Design the moving, cutting jaw of a pair of pruning shears for green stems up to 25 mm. It slides on the other jaw at Z = 0 and lies below it. Pivot at the origin, X towards the hand, tool shut.

- Other jaw: throat R48 about (−35.7, 30.9), lower edge R55 about (−28, 29.3), tip near X = −59. Shut, your edge must be past the throat but not beyond the lower edge.
- Pivot journal 7.95 mm; a washer bears at Z = −3.2.
- Handle pocket, 0.15 mm outside these corners: (13, −17), (12, −27.5), (19.5, −31.5), (27.5, −23.5), (41, −19), (41, −9.5), (18, −10). M4 screws at (17.5, −24.5) and (35.5, −15).
- Lock: a 7 mm collar on a line at 32° to X, 15.5 mm from the pivot when locked, 25 when free. Locked, it must block opening with 60 N on it.

Stem force 490 N at 43 mm. Sap and rain; 200,000 a year.

The edge must stay keen in wet wood, so I use tool steel O1 at 58 HRC, blanked from strip, ground, chrome plated, and honed last so that the edge itself is bare, sharp steel. The washer fixes the thickness at 3.2 mm.

The edge is a convex arc of R44. It slices as it closes and at mid-jaw ends over 5 mm past the throat, still about 3 mm inside the other jaw's lower edge. The 20° bevel is on the far face only, so the wood presses the blade against its partner; honing at 28° backs up the edge.

The heel carries a spur. Its lower face is parallel to the lock's line and 3.55 mm from it, so the collar slides under with 0.05 mm to spare and the load does not push it back out. With the collar at 25 mm, the spur sweeps past 1.3 mm clear.

The bore is 8 mm. Screw holes of 4.5 mm let the pocket's walls carry the cut.

The part in CadQuery (millimetres):

```python
"""Blade."""

from math import cos, radians, sin, tan
import cadquery as cq

BLADE_T = 3.2
BORE = 8
LOCK_ANGLE = 32
FOOT_D = 7


def on_lock_line(distance, aside=0):
    a = radians(LOCK_ANGLE)
    return distance * cos(a) - aside * sin(a), distance * sin(a) + aside * cos(a)


SCREW_HOLE = 4.5
BLADE_SCREWS = [(17.5, -24.5), (35.5, -15)]
BLADE_EDGE = [(-58, -13.3, 0.6), (-31.5, -32, 44), (-1, -11.5, 5)]
BLADE_TANG = [BLADE_EDGE[2], (13, -17, 3), (12, -27.5, 5), (19.5, -31.5, 5), (27.5, -23.5, 8), (41, -19, 4.5), (41, -9.5, 4.5), (18, -10, 8), (15, 1, 8)]
BEVEL_ANGLE, BEVEL_LAND, RICASSO = 20, 0.25, 5  # the bevel is on the far face and ends short of the neck
EDGE_ANGLE, EDGE_LAND = 28, 0.005  # honed after plating
HEEL = cq.Vector(*BLADE_EDGE[2][:2]) + (cq.Vector(*BLADE_EDGE[1][:2]) - cq.Vector(*BLADE_EDGE[2][:2])).normalized() * RICASSO
CUTTING_EDGE = [*BLADE_EDGE[:2], (HEEL.x, HEEL.y, 0)]
SPUR_ROOT, SPUR_TIP, SPUR_CREST, SPUR_BACK = 11, 20.5, 17.5, 9.5  # the heel's spur, under which the lock's collar (FOOT_D) slides
SPUR_FACE = FOOT_D / 2 + 0.05
SPUR = [(*on_lock_line(SPUR_ROOT, SPUR_FACE), 2.5), (*on_lock_line(SPUR_TIP, SPUR_FACE), 1.8), (*on_lock_line(SPUR_CREST, SPUR_BACK), 2.5)]
BLADE = BLADE_EDGE[:2] + BLADE_TANG + SPUR


def path(corners, close=False):
    """The line through corners (x, y, radius)."""
    arcs = []
    for before, (x, y, radius), after in zip(corners[-1:] + corners[:-1], corners, corners[1:] + corners[:1]):
        corner = cq.Vector(x, y)
        back = (cq.Vector(*before[:2]) - corner).normalized()
        ahead = (cq.Vector(*after[:2]) - corner).normalized()
        half = back.getAngle(ahead) / 2
        points = (
            corner + back * (radius / tan(half)),
            corner + (back + ahead).normalized() * (radius / sin(half) - radius),
            corner + ahead * (radius / tan(half)),
        )
        arcs.append([(p.x, p.y) for p in points])

    line = cq.Workplane("XY").moveTo(*(arcs[-1][2] if close else corners[0][:2]))
    for start, middle, end in arcs if close else arcs[1:-1]:
        line = line.lineTo(*start).threePointArc(middle, end)
    return line.close() if close else line.lineTo(*corners[-1][:2]).wire()


def bevel(corners, z, angle, depth):
    """What the wheel grinds away left of an edge, from the height z down by depth."""
    run = 1 / tan(radians(angle))
    start = cq.Vector(*corners[0][:2])
    way = (cq.Vector(*corners[1][:2]) - start).normalized()
    section = cq.Plane(origin=start, xDir=cq.Vector(-way.y, way.x, 0), normal=way)
    return (
        cq.Workplane(section)
        .polyline([(-0.05 * run, 0.05), (depth * run, -depth), (-0.05 * run, -depth)])
        .close()
        .sweep(path(corners))
        .translate((0, 0, z))
    )


blade = (
    path(BLADE, close=True)
    .moveTo(0, 0)
    .circle(BORE / 2)
    .pushPoints(BLADE_SCREWS)
    .circle(SCREW_HOLE / 2)
    .extrude(-BLADE_T)
    .cut(bevel(CUTTING_EDGE, -BEVEL_LAND, BEVEL_ANGLE, BLADE_T))
    .cut(bevel(CUTTING_EDGE, -EDGE_LAND, EDGE_ANGLE, 1))
)

result = blade
```
